Telescoping steel sheets cover a floor pit. When the machine moves, each sheet must pull the next one along; this small piece is what they catch each other by. One sits under the near end of the upper sheet, one on top of the far end of the lower sheet, and the two meet.

The air between the sheets is 11 mm. The narrowest sheet is 875 mm wide outside, with folded sides of 5 mm steel. The pull is up to 1.2 kN, with four sheets in tow and a person standing on one. Every millimetre along the travel costs covered length, and the pieces must not scrape the sheet opposite. Grit gets in.

With 20 to a machine we use 500 a year.

Height is the one size that matters. Two pieces of 8 mm in an 11 mm gap overlap by 8 + 8 − 11 = 5 mm, and each still clears the opposite sheet by 3 mm, which lets grit pass. At 6 mm they would catch by only 1 mm, and a sagging or lifted sheet could slip over.

Flat bar of 20 × 8 mm in mild steel has this height as bought, so sawing to length is all the work. The 20 mm width gives a stable foot for welding and costs 40 mm of reach at each overlap.

At 800 mm long it fits inside the bends of the narrowest sheet, so one length serves all. Spread over that length, 1.2 kN is only 1.5 N/mm, and the sheets are drawn squarely instead of jamming.

The model, in CadQuery:

```python
"""Cover lip."""

import cadquery as cq

SHEET_LIP = (20, 800, 8)


def make_cover_lip():
    # by these each cover draws the next along
    return cq.Workplane("XY").box(*SHEET_LIP, centered=(True, True, False))


result = make_cover_lip()
```
